- Keeps a 6 mm foam sheet down in a pool robot's filter while water flows up through it. The owner lifts it out to rinse the foam, and shouldn't have to look which way it goes back.
- Datum: pump axis, and the top of the filter frame's lip, level with the foam.
- Lip: 2 mm wide, along a circle of 144.5 mm radius, flattened to 135 mm on x and 140 mm on y, and round four bays (25.4 mm radius, centred 121 mm out on the axes, flaring by 20° a side).
- The frame's collar, 64.2 mm in radius, stands up in the middle.
- The dome's ribs press down 3 mm above the lip, along the bays' flanks and 20 mm to either side of each diagonal.
- On each diagonal a dome recess, 31 mm wide, comes down through this level from 133.6 mm radius outward.
- 6.5 mm is free above the lip elsewhere, but only 4.9 mm under the charging socket and electrodes, which hang 65 to 86 mm out on -x, up to 17 mm to either side of the axis.
- Chlorinated water; 60,000 a year.

It must block little water and go in any way round. The frame reaches 5 mm farther out on y than on x, so I flatten the grid to the shorter 135 mm on all four sides. A quarter turn then changes nothing, and it still rests on the lip along the bays.

It is a flat PP lattice, 3 mm thick, which fills the space between lip and dome ribs. A 5 mm rim follows the outline and the bays. One ring at 112 mm radius and four 6 mm spokes on the diagonals hold the foam between. Notches clear the dome's recesses by at least 1.5 mm, and the 64.7 mm inner radius clears the collar.

The spokes are the long spans, so each carries a rib, 2 mm wide and 3 mm high. That raises its second moment from 13.5 to about 58 mm⁴. The ribs end before the notches, clear of the dome. A plain two-plate mould makes it.

CAD program (CadQuery, mm):

```python
"""Filter grid."""

from math import cos, radians, sin, tan
import cadquery as cq

THIN_WALL = 2.5
RIB = 2
DRAFT = 1
AXES, DIAGONALS = (0, 90, 180, 270), (45, 135, 225, 315)
PLAN_R, PLAN_X, FLAT_R = 152.5, 143, 400
SCALLOP_R = 136
SCALLOP_W = 25
CASTOR_AT = 121
BAY_FLARE = 20
FILTER_INSET = 8
FILTER_BAY_R = 25.4
FILTER_CORNER_R = 5
FILTER_COLLAR_R = 64
SPOKE_W = 6
FILTER_HUB_R = 70
GRID_T, GRID_BAR, GRID_RING_R, GRID_RIB_H = 3, 5, 112, 3


def polar(radius, angle):
    return radius * cos(radians(angle)), radius * sin(radians(angle))


def turned(body, angle):
    return body.rotate((0, 0, 0), (0, 0, 1), angle)


def plan(inset, blend):
    """The outline of dome and tray, set in by inset."""
    body = cq.Workplane("XY").circle(PLAN_R - inset).extrude(GRID_T)
    for angle in AXES:
        flat = cq.Workplane("XY").center(*polar(PLAN_X - FLAT_R, angle)).circle(FLAT_R - inset).extrude(GRID_T)
        body = body.intersect(flat)
    return (
        body.edges("|Z")
        .filter(lambda e: min(abs(e.Center().x), abs(e.Center().y)) > 1)
        .fillet(blend - inset)
    )


def bay(radius, at=CASTOR_AT):
    """A castor's bay on +x: round at its inner end, flaring toward the rim."""
    x, y = polar(radius, 90 + BAY_FLARE)
    out = PLAN_R + 10
    wide = y + (out - at - x) * tan(radians(BAY_FLARE))
    return (
        cq.Workplane("XY")
        .moveTo(at + x, y)
        .threePointArc((at - radius, 0), (at + x, -y))
        .lineTo(out, -wide)
        .lineTo(out, wide)
        .close()
        .extrude(GRID_T)
    )


def filter_plan(inset):
    """The outline of the filter, set in by inset; it leaves the four castor bays free."""
    body = plan(FILTER_INSET + inset, 25)
    for angle in AXES:
        body = body.cut(turned(bay(FILTER_BAY_R + inset), angle))
    if inset < FILTER_CORNER_R:
        # the outer ends of the bays' flanks
        body = (
            body.edges("|Z")
            .filter(
                lambda e: min(abs(e.Center().x), abs(e.Center().y)) < 40
                and max(abs(e.Center().x), abs(e.Center().y)) > CASTOR_AT
            )
            .fillet(FILTER_CORNER_R - inset)
        )
    return body


def scallops(grow):
    """The finger recesses over the latches, on the diagonals."""
    return (
        cq.Workplane("XY")
        .polarArray(SCALLOP_R + 19.5, DIAGONALS[0], 360, 4)
        .rect(40 + 2 * grow, SCALLOP_W + 2 + 2 * grow)
        .extrude(GRID_T)
        .edges("|Z")
        .fillet(9 + grow)
    )


def make_filter_grid():
    """It lies on the frame's lip, any way round, and keeps the foam down."""
    ring = (
        cq.Workplane("XY")
        .circle(GRID_RING_R + GRID_BAR / 2)
        .circle(GRID_RING_R - GRID_BAR / 2)
        .extrude(GRID_T)
    )
    hub = cq.Workplane("XY").circle(FILTER_HUB_R).extrude(GRID_T)
    windows = filter_plan(GRID_BAR).cut(ring).cut(hub).cut(scallops(THIN_WALL + 1 + GRID_BAR))
    spoke = cq.Workplane("XY").rect(2 * PLAN_R, SPOKE_W).extrude(GRID_T)
    for angle in DIAGONALS[:2]:
        windows = windows.cut(turned(spoke, angle))

    collar = cq.Workplane("XY").circle(FILTER_COLLAR_R + 0.7).extrude(GRID_T)
    grid = filter_plan(0).cut(collar).cut(scallops(THIN_WALL + 1)).cut(windows)

    rib = SCALLOP_R - FILTER_COLLAR_R - 2 * GRID_BAR
    ribs = (
        cq.Workplane("XY", origin=(0, 0, GRID_T))
        .polarArray(FILTER_COLLAR_R + 3 + rib / 2, DIAGONALS[0], 360, 4)
        .rect(rib, RIB)
        .extrude(GRID_RIB_H, taper=DRAFT)
    )
    return grid.union(ribs)


result = make_filter_grid()
```
